One hundred of these sheets make the 50 mm stator core of a 1 kW servo motor, so we need 1.2 million a year. The core is bonded into a frame bored to 120. Inside it turns an eight-pole rotor, 69.6 across, at up to 3,000 rpm. Its own sheet is 67.1 across the corners, in the same steel.

Each of twelve coils has 36 turns of 1.06 wire and is wound in place by a needle that needs a lane 4 mm wide between coils. Paper 0.25 thick lines each slot. With a tooth at the top (90°), the outside must also take an M4 screw tip at 90°, pegs 4.2 wide between radii 56.1 and 58.5 at 90, 210 and 330°, and a tube 2.8 across at radius 57.4 and 30°. Peak torque is 14.3 N m.

At 3,000 rpm eight poles reverse the field at 200 Hz, so the sheet is 0.5 mm electrical steel, M400-50A, with an insulating bond varnish. It is stamped. The 71 bore leaves a 0.7 gap to the rotor and is large enough for the rotor's sheet to come out of the same strip first.

Twelve parallel teeth 9.5 wide let each coil lie straight. The slots run from 37 to 52 along the tooth. That gives each coil side about 60 mm² for 32 mm² of copper, with the needle's lane kept free. The mouths are 3 wide.

At mid-slot 6.1 mm of yoke remain, more than half a tooth, which is the flux that it carries. There are six notches, 4.4 wide and 4 deep; four of them take screw, pegs and tube. They sit behind teeth, where the yoke is deepest. The outside is 119.92, which leaves a thin glue line in the frame.

CAD program (FreeCAD, mm):

```python
"""Stator lamination."""

import math
import FreeCAD as App
import Part
from FreeCAD import Vector

STATOR_BORE = 120
SHEET_T = 0.5
BOND_PLAY = 0.08
TEETH, TOOTH_WIDTH, TOOTH_FROM, TOOTH_TO, SLOT_MOUTH, SLOT_R, CORE_BORE = 12, 9.5, 37, 52, 3, 0.6, 71
NOTCH_WIDTH, NOTCH_DEPTH = 4.4, 4

ORIGIN, Z = Vector(0, 0, 0), Vector(0, 0, 1)


def upright_edges(shape):
    return [e for e in shape.Edges if e.BoundBox.ZLength > SHEET_T / 2]


def slot_outline(inset):
    """A winding slot that lies along +X, between the parallel flanks of two teeth."""
    half = 180 / TEETH
    near, far, flank = TOOTH_FROM + inset, TOOTH_TO - inset, TOOTH_WIDTH / 2 + inset
    turn = App.Rotation(Z, -half)
    low, high = (turn.multVec(Vector(along_tooth, flank, 0)) for along_tooth in (near, far))
    slant = math.cos(math.radians(half))
    points = [
        Vector(near / slant, 0, 0),
        Vector(low.x, low.y, 0),
        Vector(high.x, high.y, 0),
        Vector(far / slant, 0, 0),
        Vector(high.x, -high.y, 0),
        Vector(low.x, -low.y, 0),
    ]
    slot = Part.Face(Part.makePolygon(points + points[:1])).extrude(Vector(0, 0, SHEET_T))
    if inset < SLOT_R:
        corners = [e for e in upright_edges(slot) if abs(e.CenterOfMass.y) > 1]
        slot = slot.makeFillet(SLOT_R - inset, corners)
    return slot


def open_slot(inset):
    mouth = Part.makeBox(6, SLOT_MOUTH, SHEET_T, Vector(TOOTH_FROM + 1 - 3, -SLOT_MOUTH / 2, 0))
    return slot_outline(inset).fuse(mouth).removeSplitter()


def open_slots():
    """All slots with their mouths."""
    slot = open_slot(0)
    return [slot.rotated(ORIGIN, Z, 180 / TEETH + i * 360 / TEETH) for i in range(TEETH)]


def lead_notches():
    """Notches behind every second tooth: for the stator screw, the insulators' pegs and the conduit of the brake's leads."""
    notch = Part.makeBox(2 * NOTCH_DEPTH, NOTCH_WIDTH, SHEET_T,
                         Vector(STATOR_BORE / 2 - NOTCH_DEPTH, -NOTCH_WIDTH / 2, 0))
    notch = notch.makeFillet(1, upright_edges(notch))
    count = TEETH // 2
    return [notch.rotated(ORIGIN, Z, 90 + i * 360 / count) for i in range(count)]


# The seams of the two cylinders lie in a notch and in a slot's mouth, so no tooth face is split
disc = Part.makeCylinder((STATOR_BORE - BOND_PLAY) / 2, SHEET_T).rotated(ORIGIN, Z, 90)
bore = Part.makeCylinder(CORE_BORE / 2, SHEET_T).rotated(ORIGIN, Z, 180 / TEETH)
sheet = disc.cut(bore).cut(open_slots() + lead_notches())

result = sheet.removeSplitter()
Part.show(result)
```
